This is the floor of a window cleaning robot; every unit stands on it. Datum: robot centre, glass at z=0, millimetres.
- Shell: 212.4 square, corners 8, rests at z=17. Its screw towers end at z=48 at (±93,62), (93,−62), (±61,58), (−61,−58), (61,−72).
- Track units: 23.3×92 at x=±88.65, pass through, rest at z=24.5, screwed at (±83,±51), (±94.5,±51), dowel holes at (±88.75,±51). Axle heads reach x=±101.3 at y=±25.2. Right gearbox: inboard to x=56, y=−41 to −6; right axle boss, 8 mm: inboard to x=72 at y=25.2; left turned half round.
- Fan: inlet on centre; mounts at z=31.5 at (−19,38.5), (26,36), (45.5,−20), (−19.5,−35.5). Damp exhaust at (65,−54) must leave at the right.
- Tank necks: 16.6×29 at (−42.7,±30.5). Tanks rest at z=24.5, screwed at (−42.7,±7.5), (−57.5,±70), (42,±72).
- Battery: 53×30×30 at (4.5,−56.5); the bar over it is screwed at z=40 at (−27.5,−56.5), (36.5,−56.5). Main board: z=41, screwed at (−26,61), (45,61), (45.5,−8), (−26,−29.5), pin holes at (12,65), (−26,32). Its lamps at (43.7,16.6), (43.7,50) show below the floor, and its pressure sensor at (43.7,43.4) reads the suction.
- Wiping frame: slides 1 each way at (±68,±82).
- Rollers: bore 14.6, z=6 to 13.7, at (±98,±98), round 11 mm feelers. The feelers' caps rest at z=31, screwed at (±95.2,±78.2), (±78.2,±95.2).
- Rope post: 8 mm, tip at z=35, at (−93,−62); 600 N toward −y at z=40.

Suction is 4,500 Pa over 108×172. We need 60,000 a year, from tools without side actions.

So many seats in one piece, at this volume, call for injection moulding. I choose ABS, in a mould that opens along z.

The floor is 3 mm thick. Suction pulls on it with 108 x 172 mm x 4,500 Pa = 84 N, so beams 1.6 mm wide rise to z=33, and screw wells hang the floor on the shell's towers, the inner ones close to the suction.

Each roller snaps on a slit post of 14.2 mm, whose two barbs reach 0.5 mm past the roller's bore. Windows in the floor above the barbs let a straight pull form them. The feeler slides inside the post.

The exhaust runs in a channel 16 mm wide and 3 mm deep under the floor, out through the right edge; a roof over it keeps the damp from the electrics. Dowels of 2.8 mm locate the track units. The rope post enters an 8.1 mm socket on a tower, which a 2 mm rib backs up to z=30 on the side to which the rope pulls.

CAD program (CadQuery, mm):

```python
"""Chassis."""

import cadquery as cq
from math import atan2, cos, degrees, hypot, radians, sin, sqrt, tan

WALL, RIB = 2, 1.3
DRAFT = 1
FINE_DRAFT = 0.6  # ribs, bosses and bores
CORE_DRAFT = 0.55  # long pins and pilot holes
BOSS, PILOT, CLEAR, HEAD_ROOM = 6, 2.3, 3.2, 6.4
SMALL_BOSS, SMALL_PILOT = 4.4, 1.7
FLOOR_Z, FLOOR_TOP = 14, 17
SEAT_Z = 24.5  # chassis bosses under tanks and tracks
BODY, BODY_R = 212.4, 8
ROPE_POST = (-93, -62)
OUTER_TOWERS = [(-93, 62), (93, -62), (93, 62)]
INNER_X, INNER_Y = 61, 58  # these towers hang the floor on the shell against the suction
DUCT_TOWER = (INNER_X, -72)
PLAIN_TOWERS = OUTER_TOWERS + [(-INNER_X, -INNER_Y), (-INNER_X, INNER_Y), (INNER_X, INNER_Y)]
TOWERS = PLAIN_TOWERS + [DUCT_TOWER]
TOWER_TOP = 48
ROPE_POST_D = 8
ROPE_POST_Z = 35
ROPE_SOCKET_TOP = 38
CARRIER_GATE = (0, 73)  # the wiping frame's sprue pip, for which the floor has a recess
CARRIER_FLOAT = 1  # each way; it takes up the thickness of a new, wet or washed cloth
GUIDES = [(x, y) for x in (-68, 68) for y in (-82, 82)]
GUIDE_D = 5.8
GUIDE_Z = 11.9
GUIDE_ROOF = 26
GUIDE_ROOM = 12
CUP_TOP = GUIDE_Z + CARRIER_FLOAT + 1.5
INTAKE_R, INTAKE_Z, INTAKE_SEAT = 33.8, 12, 15
INTAKE_HOLE, INTAKE_FIRST, INTAKE_STEP, INTAKE_COUNTS = 2.3, 3.5, 4.4, (5, 11, 17, 23, 29, 35)
NECK_X = -42.7
NECK_Y = 30.5
NECK_W = 16.6
NECK_L = 29
SERVICE_X = 43.7
LAMPS, TAP_Y, COVER_Y = (16.6, 50), 43.4, 30.3
PIPE_D = 3
PIPE_SEAT = 23
TAP_SEAT, TAP_TOP, TUBE_D, TUBE_L = 28, 36.8, 5, 7.5  # the chimney that holds the pressure sensor's tube
COVER, COVER_HOLE, COVER_DEPTH = (11, 13), (7, 9), 0.8
VENTS = [(x, 62) for x in range(-81, -68, 4)]  # dry air for the fan motor, far from the exhaust
BEAM_TOP, BEAM_W, UNDER_DUCT = 33, 1.6, (-68.5, -31.5)
BEAMS = [(51, 51, UNDER_DUCT[1], 76), (51, 51, -76, UNDER_DUCT[0]), (-26, INNER_X, INNER_Y, INNER_Y), (-26, -26, 30, 76), (-26, -26, -75, -30), (-26, 35.5, -75, -75), (35.5, 35.5, -75, -58)]
DUCT_BEAM = ((35.5, -62), DUCT_TOWER)
LOW_RIBS = [(36, 75, 0, 0), (-75, -36, 0, 0), (-12, -12, 34, 76), (12, 12, 34, 76), (38, 38, -58, -16), (51, 51, *UNDER_DUCT), (51, 75, 47, 47), (-75, -56, 47, 47), (-75, -56, -47, -47)]
CORNER = 98
POST_D, POST_BORE, POST_Z, BARB_R, BARB_Z = 14.2, 11.1, 5.3, 7.8, 6.9
CAP_Z = 31
SENSOR_S = 16
FLAG_T = 1.6
CAP_SCREWS = [(SENSOR_S, -12), (SENSOR_S, 12)]
AXLE_Y = 25.2
HOOD_X = (77, 100.3)
HOOD_Y = 46
TRACK_SCREWS = [(x, y) for x in (83, 94.5) for y in (-51, 51)]
TRACK_DOWELS, DOWEL_D = [(88.75, y) for y in (-51, 51)], 2.8
LID_X = 60
BUSH_X = 72
MOTOR_Y = -6.5
GEARBOX_Y = (-40.7, -6.7)
EXHAUST, EXHAUST_AT, EXHAUST_R = (16.4, 19.2), (65.2, -53.8), 2  # through the floor, outside the chamber seal
EXHAUST_FLARE = 1.5
EXHAUST_SEAT = 2.5
CHANNEL_Y, CHANNEL_SLANT, CHANNEL_TOP = (-70.5, -54.5), 7, FLOOR_TOP + WALL
FAN_Z, FAN_TOP = 20, 35
FAN_SCREWS = [(-19, 38.5), (26, 36), (45.5, -20), (-19.5, -35.5)]
MOUNT_FLANGE = 1.5
TANK_SCREWS = [(NECK_X, 7.5), (-57.5, 70), (42, 72)]
MAIN_BOARD_Z = 41
MAIN_BOARD_SCREWS = [(-26, 61), (45, 61), (45.5, -8), (-26, -29.5)]
MAIN_BOARD_PINS, BOARD_PIN_D = [(12, 65), (-26, 32)], 2.6  # they enter before the pressure sensor meets its tube
BATTERY, BATTERY_AT = (53, 30, 30), (4.5, -56.5)
BATTERY_SCREWS, BATTERY_POST = [(BATTERY_AT[0] + x, BATTERY_AT[1]) for x in (-32, 32)], 40
CORNERS = [cq.Location((0, 0, 0), (0, 0, 1), a) * cq.Location((-CORNER, -CORNER, 0), (0, 0, 1), 45) for a in (0, 90, 180, 270)]
SIDES = [cq.Location((0, 0, 0), (0, 0, 1), a) for a in (0, 180)]


def blocks(width, length, spots, z0, z1, angle=0):
    """Rectangles at z0, extruded to z1 and narrowing by the draft angle on their way."""
    if angle < 0:  # drawn from the wide end, which keeps the corners sharp
        grow = 2 * abs(z1 - z0) * tan(radians(-angle))
        return blocks(width + grow, length + grow, spots, z1, z0, -angle)
    return cq.Workplane("XY", origin=(0, 0, z0)).pushPoints(spots).rect(width, length).extrude(z1 - z0, taper=angle)


def rounded(width, length, radius, spots, z0, z1):
    return blocks(width, length, spots, z0, z1).edges("|Z").fillet(radius)


def span(x0, x1, y0, y1, z0, z1, angle=0):
    return blocks(abs(x1 - x0), abs(y1 - y0), [((x0 + x1) / 2, (y0 + y1) / 2)], z0, z1, angle)


def discs(d, spots, z0, z1, angle=0):
    """Discs at z0, extruded to z1 and narrowing by the draft angle on their way."""
    height, start, way = abs(z1 - z0), cq.Vector(0, 0, z0), cq.Vector(0, 0, 1 if z1 > z0 else -1)
    if angle:
        disc = cq.Solid.makeCone(d / 2, d / 2 - height * tan(radians(angle)), height, start, way)
    else:
        disc = cq.Solid.makeCylinder(d / 2, height, start, way)
    return cq.Workplane("XY").pushPoints(spots).eachpoint(lambda loc: disc.moved(loc))


def polar(radius, angle):
    return radius * cos(radians(angle)), radius * sin(radians(angle))


def placed(places, spots):
    return [place * cq.Location((x, y, 0)) for place in places for x, y in spots]


def turn(points, at=(0, 0)):
    """Revolves a profile of (radius, z) about an upright axis."""
    return cq.Workplane("XZ", origin=(*at, 0)).polyline(points).close().revolve(360, (0, 0, 0), (0, 1, 0))


def bosses(body, spots, root, tip, floor, small=False):
    """Screw bosses from root to tip, cored from the tip to floor."""
    body = body.union(discs(SMALL_BOSS if small else BOSS, spots, tip, root, -FINE_DRAFT))
    return body.cut(discs(SMALL_PILOT if small else PILOT, spots, tip, floor, CORE_DRAFT))


def wells(body, spots, mouth, bottom):
    """Cups that sink a screw's head from the face at mouth; bottom is the cup's far side."""
    seat = bottom - WALL
    body = body.union(discs(HEAD_ROOM + 3, spots, bottom, mouth, -DRAFT))
    body = body.cut(discs(HEAD_ROOM, spots, seat, mouth, -DRAFT))
    return body.cut(discs(CLEAR, spots, seat, bottom))


def exhaust_channel(end, z0, z1, grow=0, angle=0):
    """From under the port, past the track's bosses, and out towards the right edge."""
    (width, length), (x, y) = EXHAUST, EXHAUST_AT
    left, right, head = x - width / 2 - grow, x + width / 2 + grow, y + length / 2 + grow
    rear, front = CHANNEL_Y[0] - grow, CHANNEL_Y[1] + grow
    slant = CHANNEL_SLANT - (2 - sqrt(2)) * grow
    points = [(left, head), (left, rear), (end, rear), (end, front), (right + slant, front), (right, front + slant), (right, head)]
    profile = cq.Sketch().polygon(points + points[:1]).vertices("not >X").fillet(EXHAUST_R)
    return cq.Workplane("XY", origin=(0, 0, z0)).placeSketch(profile).extrude(z1 - z0, taper=angle)


necks = [(NECK_X, NECK_Y), (NECK_X, -NECK_Y)]
tank_screws = [(x, y * side) for x, y in TANK_SCREWS for side in (1, -1)]
lip, (bx, by), (length, width, _) = BODY / 2 - WALL - 0.95, BATTERY_AT, BATTERY

body = rounded(BODY, BODY, BODY_R, [(0, 0)], FLOOR_Z, FLOOR_TOP)
body = body.union(blocks(1.3, 168, [(-lip, 0), (lip, 0)], FLOOR_TOP, FLOOR_TOP + 2.8, DRAFT))
body = body.union(blocks(22, 1.3, [(x, y) for x in (-73, 73) for y in (-lip, lip)], FLOOR_TOP, FLOOR_TOP + 2.8, DRAFT))
body = body.union(exhaust_channel(lip, FLOOR_TOP, CHANNEL_TOP, EXHAUST_SEAT, DRAFT))  # the channel's roof

# Intake boss
body = body.union(turn([(0, INTAKE_Z), (INTAKE_R - 1.8, INTAKE_Z), (INTAKE_R, FLOOR_Z), (0, FLOOR_Z)]))
body = body.cut(turn([(0, INTAKE_SEAT), (INTAKE_R - 2.6, INTAKE_SEAT), (INTAKE_R - 0.8, FLOOR_TOP), (0, FLOOR_TOP)]))

# Openings for the track units, the tank necks and the vents
well = (
    span(HOOD_X[0] - 0.3, HOOD_X[1] + 0.3, -HOOD_Y - 0.3, HOOD_Y + 0.3, FLOOR_Z, FLOOR_TOP)
    .union(span(LID_X - 4.2, HOOD_X[0], GEARBOX_Y[0] - 0.4, MOTOR_Y + 0.4, FLOOR_Z, FLOOR_TOP))
    .union(span(BUSH_X - 0.5, HOOD_X[0], AXLE_Y - 4.5, AXLE_Y + 4.5, FLOOR_Z, FLOOR_TOP))
    .union(blocks(2.8, 7, [(HOOD_X[1], y) for y in (-AXLE_Y, AXLE_Y)], FLOOR_Z, FLOOR_TOP))
)
body = body.cut(well).cut(well.rotate((0, 0, 0), (0, 0, 1), 180))
body = body.cut(rounded(NECK_W + 0.3, NECK_L + 0.3, 2, necks, FLOOR_Z, FLOOR_TOP))
body = body.cut(rounded(2.6, 18, 1, VENTS, FLOOR_Z, FLOOR_TOP))

# Chamber roof: finger scoops, label field, service opening, lamps and pressure tap
body = body.cut(rounded(NECK_W, 30, NECK_W / 2 - 0.1, [(NECK_X, y) for y in (-42, 42)], FLOOR_Z, FLOOR_Z + 0.8))
label = cq.Workplane("XY", origin=(0, 0, FLOOR_Z)).polyline([(-29, 40), (24, 40), (29, 45), (29, 60), (-29, 60)]).close().extrude(0.3)
body = body.cut(label)
body = body.cut(rounded(COVER[0] + 0.2, COVER[1] + 0.2, 0.5, [(SERVICE_X, COVER_Y)], FLOOR_Z, FLOOR_Z + COVER_DEPTH))
body = body.cut(rounded(*COVER_HOLE, 1, [(SERVICE_X, COVER_Y)], FLOOR_Z, FLOOR_TOP))
pipes, tap = [(SERVICE_X, y) for y in LAMPS], (SERVICE_X, TAP_Y)
body = body.union(discs(6.4, pipes, PIPE_SEAT, FLOOR_TOP, -DRAFT))
body = body.union(discs(TUBE_D + 2.6, [tap], TAP_TOP, FLOOR_TOP, -FINE_DRAFT))
body = body.cut(discs(PIPE_D + 0.06, pipes, FLOOR_Z, PIPE_SEAT))
seat = TUBE_D / 2 - 0.05
body = body.cut(turn([(0, FLOOR_Z), (0.65, FLOOR_Z), (0.65, FLOOR_TOP), (1.5, FLOOR_TOP), (1.65, TAP_SEAT), (seat, TAP_SEAT), (seat + 0.07, TAP_SEAT + TUBE_L), (seat + 0.6, TAP_TOP), (0, TAP_TOP)], tap))

# Battery cradle
body = body.union(blocks(30, 1.3, [(bx + 8, by + y) for y in (-width / 2 - 0.85, width / 2 + 0.85)], FLOOR_TOP, FLOOR_TOP + 8, FINE_DRAFT))
body = body.union(blocks(1.3, 8, [(bx + x, by + y) for x in (-length / 2 - 0.85, length / 2 + 0.85) for y in (-10, 10)], FLOOR_TOP, FLOOR_TOP + 8, FINE_DRAFT))

# Ribs against the suction, gussets of the towers, and room for the scar of the carrier's sprue
for lines, half, top in ((BEAMS, BEAM_W / 2, BEAM_TOP), (LOW_RIBS, RIB / 2, FAN_Z - 0.3)):
    for x0, x1, y0, y1 in lines:
        body = body.union(span(x0 - half, x1 + half, y0 - half, y1 + half, FLOOR_TOP, top, FINE_DRAFT))
(x0, y0), (x1, y1) = DUCT_BEAM
middle = cq.Location(((x0 + x1) / 2, (y0 + y1) / 2, 0), (0, 0, 1), degrees(atan2(y1 - y0, x1 - x0)))
body = body.union(blocks(hypot(x1 - x0, y1 - y0), BEAM_W, [middle], FLOOR_TOP, BEAM_TOP, FINE_DRAFT))
body = body.union(blocks(18, RIB, OUTER_TOWERS + [ROPE_POST], FLOOR_TOP, BEAM_TOP, FINE_DRAFT))
body = body.union(span(ROPE_POST[0] - WALL / 2, ROPE_POST[0] + WALL / 2, ROPE_POST[1] - 12, ROPE_POST[1], FLOOR_TOP, CAP_Z - 1, FINE_DRAFT))
body = body.union(discs(ROPE_POST_D + 2 * WALL, [ROPE_POST], ROPE_SOCKET_TOP, FLOOR_TOP, -FINE_DRAFT))
body = body.cut(discs(5, [CARRIER_GATE], FLOOR_Z, CUP_TOP + CARRIER_FLOAT + 0.3))

# Bosses
body = bosses(body, tank_screws + placed(SIDES, TRACK_SCREWS), FLOOR_TOP, SEAT_Z, FLOOR_TOP - 0.6)
body = bosses(body, FAN_SCREWS, FLOOR_TOP, FAN_TOP - WALL - MOUNT_FLANGE, FLOOR_TOP)
body = bosses(body, MAIN_BOARD_SCREWS, FLOOR_TOP, MAIN_BOARD_Z, FLOOR_TOP)
body = bosses(body, BATTERY_SCREWS, FLOOR_TOP, BATTERY_POST, FLOOR_TOP)
body = bosses(body, placed(CORNERS, CAP_SCREWS), FLOOR_TOP, CAP_Z, FLOOR_TOP, small=True)
body = wells(body, TOWERS, FLOOR_Z, TOWER_TOP)
body = wells(body, [ROPE_POST], FLOOR_Z, ROPE_POST_Z)
body = body.cut(discs(ROPE_POST_D + 0.1, [ROPE_POST], ROPE_POST_Z, ROPE_SOCKET_TOP, -3))

# Exhaust channel, and the port in its roof
body = body.cut(exhaust_channel(BODY, FLOOR_Z, FLOOR_TOP))
body = body.cut(rounded(*EXHAUST, EXHAUST_R, [EXHAUST_AT], FLOOR_TOP, CHANNEL_TOP))
flare = (
    rounded(EXHAUST[0] + 2 * EXHAUST_FLARE, EXHAUST[1] + 2 * EXHAUST_FLARE, EXHAUST_R + EXHAUST_FLARE, [EXHAUST_AT], FLOOR_TOP - 1, FLOOR_TOP + EXHAUST_FLARE)
    .faces(">Z")
    .edges()
    .chamfer(EXHAUST_FLARE)
)
body = body.cut(flare.intersect(exhaust_channel(BODY, FLOOR_Z, CHANNEL_TOP)))

# Dowels of the track units and of the main board
body = body.union(discs(DOWEL_D, placed(SIDES, TRACK_DOWELS), SEAT_Z + WALL, FLOOR_TOP, -CORE_DRAFT))
body = body.union(discs(DOWEL_D, placed(SIDES, TRACK_DOWELS), SEAT_Z + WALL, SEAT_Z + WALL + 1.2, 20))
body = body.union(blocks(1.4, 5, MAIN_BOARD_PINS, MAIN_BOARD_Z, FLOOR_TOP, -CORE_DRAFT))
body = body.union(discs(BOARD_PIN_D + 0.4, MAIN_BOARD_PINS, MAIN_BOARD_Z, FLOOR_TOP, -CORE_DRAFT))
body = body.union(discs(BOARD_PIN_D, MAIN_BOARD_PINS, MAIN_BOARD_Z, MAIN_BOARD_Z + 7, 2))

# Pockets for the carrier's springs, each round a guide pin
body = body.union(discs(GUIDE_ROOM + 3.2, GUIDES, GUIDE_ROOF + WALL, FLOOR_TOP, -DRAFT))
body = body.cut(discs(GUIDE_ROOM, GUIDES, FLOOR_Z, GUIDE_ROOF, DRAFT))
body = body.union(discs(GUIDE_D, GUIDES, GUIDE_Z, GUIDE_ROOF, -FINE_DRAFT))
body = body.cut(discs(PILOT, GUIDES, GUIDE_Z, GUIDE_ROOF - 1, CORE_DRAFT))

# Corner posts: slit journals for the rollers, each with two barbs; the feeler slides inside
barbs = (
    turn([(0, POST_Z), (BARB_R - 0.7, POST_Z), (BARB_R, BARB_Z - 0.5), (BARB_R, BARB_Z), (0, BARB_Z)])
    .intersect(blocks(3, 2 * POST_D, [(0, 0)], POST_Z, BARB_Z))
    .val()
)
body = body.union(discs(POST_D, CORNERS, FLOOR_Z, POST_Z, FINE_DRAFT))
body = body.union(cq.Workplane("XY").pushPoints(CORNERS).eachpoint(lambda loc: barbs.moved(loc)))
body = body.cut(discs(POST_BORE, CORNERS, POST_Z, FLOOR_TOP, -FINE_DRAFT))
slit = POST_D / 2 + 0.3
body = body.cut(blocks(slit, FLAG_T + 0.2, placed(CORNERS, [(slit / 2, 0)]), POST_Z, FLOOR_TOP, -FINE_DRAFT))
# The mould reaches the barbs through these
windows = placed(CORNERS, [(0, y) for y in (-POST_D / 2 - 0.45, POST_D / 2 + 0.45)])
body = body.cut(blocks(3.4, 1.7, windows, FLOOR_TOP, BARB_Z, FINE_DRAFT))

# Intake grille
grille = [polar(INTAKE_FIRST + ring * INTAKE_STEP, 360 * k / count) for ring, count in enumerate(INTAKE_COUNTS) for k in range(count)]
body = body.cut(discs(INTAKE_HOLE, grille, INTAKE_Z, INTAKE_SEAT))

result = body
```
